- Middle gear of a toy tank's drive: takes 20:1 from a worm and passes 5:1 on to the axle gear.
- Datum: its shaft's axis, and the plane across it that holds the worm's axis.
- Shaft: 2 mm steel wire, which may be knurled in one place.
- Worm: acetal, one start, module 0.5, 6 mm outside, axis 7.6 away.
- Axle gear: acetal, 50 teeth, module 0.5, 20 degrees, profile shift −0.25, on a parallel axle 15.0 away. Its teeth lie 4.0 to 5.5 from the plane and may wander 0.3 either way.
- Torque here: 2.7 mN·m rated, 10 with the motor stalled, at up to 178 rpm, dry.
- 20,000 a year.

The ratios fix the teeth: 20 on the worm's wheel, 10 on the pinion. Moulding both as one piece means no torque passes between them through the thin shaft, and there is one part fewer to lose.

Both neighbours are acetal, so this one is PA6; unlike plastics wear less when dry.

The wheel is 3 mm wide, centred on the worm. Straight teeth are enough at a lead angle of 5.7 degrees. The pinion runs on for 5 mm, 1.0 mm past the axle gear, so the gear's wandering costs no tooth width.

Ten teeth would be undercut badly. A shift of +0.25 thickens their roots and, with the gear's −0.25, keeps the 15.0 mm distance. At stall a tooth carries 10 / 2.5 = 4 N over 1.5 mm, roughly 21 MPa.

The round 1.95 mm bore is sized to grip a knurl, with 1.0 mm of wall under the pinion's roots. Teeth and bore come from one mould half, so they run true.

The part in build123d (millimetres):

```python
"""Cluster gear. The worm's wheel and the pinion in one.

Z is the shaft's axis, and z = 0 the wheel's free face; the plane that holds the worm's axis is z = 1.5, and the pinion points to +Z.
"""

from math import acos, cos, pi, radians, sin, tan
from build123d import *

PLAY = 0.1
SHAFT_D = 2
LEAD_IN = 0.3
PRESS_D, PRESS_AF = 1.95, 1.9  # a round bore grips a knurl, a hexagonal one plain wire
MODULE, PRESSURE_ANGLE, THINNING, SHIFT = 0.5, 20, 0.05, 0.25
PINION_TEETH = 10
WHEEL_TEETH = 20
WHEEL_W, PINION_W = 3, 5


def polar(radius, angle):
    return radius * cos(angle), radius * sin(angle)


def gear_outline(teeth, shift=0.0):
    """Involute teeth, the first on +X."""
    alpha = radians(PRESSURE_ANGLE)
    pitch_r = MODULE * teeth / 2
    base_r, tip_r, root_r = pitch_r * cos(alpha), pitch_r + MODULE * (1 + shift), pitch_r - MODULE * (1.25 - shift)
    thickness = MODULE * (pi / 2 + 2 * shift * tan(alpha)) - THINNING
    start_r = max(base_r, root_r)
    flank = []
    for step in range(5):
        radius = start_r + (tip_r - start_r) * step / 4
        roll = acos(base_r / radius)
        flank.append((radius, thickness / (2 * pitch_r) + tan(alpha) - alpha - tan(roll) + roll))
    foot, tip, pitch = flank[0][1], flank[-1][1], 2 * pi / teeth
    with BuildLine() as tooth:
        for side in (-1, 1):
            Spline([polar(radius, side * half) for radius, half in flank])
            if root_r < base_r:
                Line(polar(root_r, side * foot), polar(base_r, side * foot))
        ThreePointArc(polar(tip_r, -tip), polar(tip_r, 0), polar(tip_r, tip))
        ThreePointArc(polar(root_r, foot), polar(root_r, pitch / 2), polar(root_r, pitch - foot))
    return Face(Wire([edge.rotate(Axis.Z, 360 * k / teeth) for k in range(teeth) for edge in tooth.edges()]))


def press_bore(length, through=True, knurled=False):
    """The bore that grips a 2 mm shaft, from z = 0, with its lead-ins.

    For plain wire it is a hexagon: its six flats are crush ribs that yield into the corners, so the hub isn't overstrained.
    """
    r, mouth = (PRESS_D if knurled else PRESS_AF - PLAY) / 2, SHAFT_D / 2 + LEAD_IN / 2
    far = [(r, length - LEAD_IN), (mouth, length)] if through else [(r, length)]
    with BuildPart() as bore:
        with BuildSketch(Plane.XZ):
            Polygon((0, 0), (mouth, 0), (r, LEAD_IN), *far, (0, length), align=None)
        revolve(axis=Axis.Z)
        if not knurled:
            with BuildSketch():
                RegularPolygon(PRESS_AF / 2, 6, major_radius=False)
            extrude(amount=length)
    return bore.part


with BuildPart() as gear:
    extrude(gear_outline(WHEEL_TEETH), amount=WHEEL_W, dir=(0, 0, 1))
    extrude(gear_outline(PINION_TEETH, SHIFT), amount=WHEEL_W + PINION_W, dir=(0, 0, 1))
    add(press_bore(WHEEL_W + PINION_W, knurled=True), mode=Mode.SUBTRACT)

result = gear.part
```
